Inside the stern of a bait boat, one piece must carry the steering servo and hold the rudder's tube, over the arched propeller tunnel. Where the tube passes the tunnel's roof, the joint must keep water out.

Datum: the rudder's upright axis, and the inside of the hull's flat bottom.
- Tunnel, dry side: 28.8 mm radius, running fore and aft; its crown is 15.3 mm up at the rudder and rises 2° forward.
- Rudder tube: brass, 6 mm; its wider head rests 46.2 mm up.
- Servo: axis 56 mm ahead, underside of lugs 46.2 mm up, case 40 x 20 and 27 deep below the lugs, reaching 30 mm ahead of its axis; screw holes 48 x 10.
- Four 5 mm threaded inserts stand 6.2 mm out of the bottom at x ±34.5, 42 and 90 mm ahead.

At stall, with the rudder hard over, the link between servo and rudder, 66 mm up, pulls 160 N. The hull is ABS. 300 a year.

The link's pull acts between servo and rudder, so both belong on one piece; then the pull itself closes inside it, and the thin hull takes only what the boss levers onto the tunnel's roof. Solid printed ABS bonds to the hull and allows the odd shape.

The mount is a bridge. Two pairs of legs, 8 mm thick, stand astride the tunnel on the four inserts, which locate the feet. They carry a 5 mm platform with the servo's window. The case clears the tunnel by 0.9 mm at its front end.

Aft, the platform narrows to a neck 13 mm wide. The link pulls above it and levers the boss on the tunnel's roof, so its 65 mm² take about 288 N, or 4.4 MPa. The roof takes the difference, 288 - 160 = 128 N, along its skin, and the hull hands it back at the legs' feet. On the some 284 mm² of adhesive under the boss that is 0.45 MPa in shear. The neck ends in a boss, 11 mm across, that holds the brass tube along some 31 mm; tube and boss take the bending. The boss widens to a 20 mm foot, cut to the tunnel's curve with 0.1 mm for adhesive.

It is printed upside down on the platform, solid, because a hollow boss or foot could let water creep through.

The model, in OpenSCAD:

```openscad
/*
Steering mount. A bridge over the tunnel. It carries the servo, its boss seals the rudder tube to the tunnel's roof, and the four threaded inserts locate its feet.
y runs forward and z up; the rudder's axis stands at x 0, y 52, and the inside of the hull's flat bottom lies at z 28.8.
*/

$fn = 96;
eps = 0.01;

PILOT_D = 2.3;
BOND_LINE = 0.1;
SLIP = 0.2;  // play of a bonded seat in plastic
HULL_WALL = 1.8;
KEEL_Z = 27;
BILGE_Z = KEEL_Z + HULL_WALL;
TUNNEL_R = 27;
TUNNEL_TOP = 40.5;
TUNNEL_RISE = 2;  // its roof climbs toward the propeller
SERVO_LENGTH = 40;
SERVO_WIDTH = 20;
SERVO_AXIS = 10;
SERVO_ABOVE = 10;
SERVO_MIDDLE = SERVO_LENGTH / 2 - SERVO_AXIS;
SERVO_HOLES = [for (along = [-24, 24], across = [-5, 5]) [SERVO_MIDDLE + along, across]];  // 48 x 10
LEAD_NOTCH = [3, 5];  // lets the servo's lead through its window
LINK_CENTRES = 56;
RUDDER_Y = 52;
PLATFORM_Z = 75;
PLATFORM_THICK = 5;
PLATFORM_HALF = 14;
LEG_THICK = 8;
BEAM_DEPTH = 8.5;
STEERING_Y = RUDDER_Y + LINK_CENTRES;
RUDDER_TUBE_D = 6;
RUDDER_BOSS_D = 11;
RUDDER_BOSS_FOOT = 20;
PROP_Y = 92;
TUNNEL_WALL = 70;
GUARD_SCREW_X = 34.5;
GUARD_INSERT_D = 5;
GUARD_INSERT_LENGTH = 8;
GUARD_SCREWS = [for (side = [1, -1], hole = SERVO_HOLES) if (hole[1] > 0) [side * GUARD_SCREW_X, STEERING_Y + hole[0]]];

RUDDER_ROOF = TUNNEL_TOP + RUDDER_Y * tan(TUNNEL_RISE);

inside = GUARD_SCREW_X - 4.5;
outside = GUARD_SCREW_X + 4.5;
knee = BILGE_Z + 9;
boss = RUDDER_BOSS_D / 2;
front = GUARD_SCREWS[1][1] + LEG_THICK / 2;
window = GUARD_SCREWS[0][1] - LEG_THICK / 2;

// A whole outline, anticlockwise, from its starboard half.
function both_sides(half) =
    concat(half, [for (i = [len(half) - 1 : -1 : 0]) [-half[i][0], half[i][1]]]);

// Cutter for a hole that reaches equally far up and down.
module drill(d, reach) {
    cylinder(d = d, h = 2 * reach, center = true);
}

module tunnel(radius) {
    translate([0, 0, TUNNEL_TOP - TUNNEL_R])
        rotate([TUNNEL_RISE - 90, 0, 0])
            translate([0, 0, -10])
                cylinder(r = radius, h = PROP_Y + TUNNEL_WALL + 30, $fn = 192);
}

// The window, the notch for the lead and the pilot holes for a servo.
module servo_seat() {
    translate([SERVO_MIDDLE, 0, 0]) {
        cube([SERVO_LENGTH + 0.6, SERVO_WIDTH + 0.6, 2 * SERVO_ABOVE], center = true);
        translate([0, -LEAD_NOTCH[1] / 2, -SERVO_ABOVE])
            cube([SERVO_LENGTH / 2 + LEAD_NOTCH[0], LEAD_NOTCH[1], 2 * SERVO_ABOVE]);
    }
    for (hole = SERVO_HOLES)
        translate(hole) drill(PILOT_D, SERVO_ABOVE);
}

module platform() {
    translate([0, 0, PLATFORM_Z - PLATFORM_THICK])
        linear_extrude(PLATFORM_THICK) {
            // rounded end around the rudder
            hull()
                for (x = [-1, 1])
                    translate([x, RUDDER_Y - 1]) circle(boss);
            // the neck flares into the servo's frame
            offset(r = -10) offset(delta = 10)
                polygon(both_sides([
                    [boss + 1, RUDDER_Y - 1],
                    [boss + 1, window - 12],
                    [PLATFORM_HALF, window],
                    [PLATFORM_HALF, front]
                ]));
        }
}

module legs() {
    rotate([90, 0, 0])
        linear_extrude(LEG_THICK, center = true)
            polygon(both_sides([
                [10, PLATFORM_Z - BEAM_DEPTH],
                [inside, knee + 2],
                [inside, BILGE_Z],
                [outside, BILGE_Z],
                [outside, knee],
                [PLATFORM_HALF, PLATFORM_Z]
            ]));
}

module rudder_boss() {
    translate([0, RUDDER_Y, RUDDER_ROOF]) {
        cylinder(r = boss, h = PLATFORM_Z - RUDDER_ROOF);
        cylinder(d = RUDDER_BOSS_FOOT, h = 9, center = true);
        translate([0, 0, 4.5])
            cylinder(r1 = RUDDER_BOSS_FOOT / 2, r2 = boss, h = 8);
    }
}

difference() {
    union() {
        platform();
        for (screw = GUARD_SCREWS)
            if (screw[0] > 0)
                translate([0, screw[1], 0]) legs();
        rudder_boss();
    }
    translate([0, RUDDER_Y, BILGE_Z])
        cylinder(d = RUDDER_TUBE_D + SLIP, h = PLATFORM_Z - BILGE_Z + eps);
    tunnel(TUNNEL_R + HULL_WALL + BOND_LINE);
    translate([0, STEERING_Y, PLATFORM_Z]) rotate(90) servo_seat();
    for (screw = GUARD_SCREWS)
        translate([screw[0], screw[1], KEEL_Z])
            drill(GUARD_INSERT_D + SLIP, GUARD_INSERT_LENGTH + SLIP);
}
```
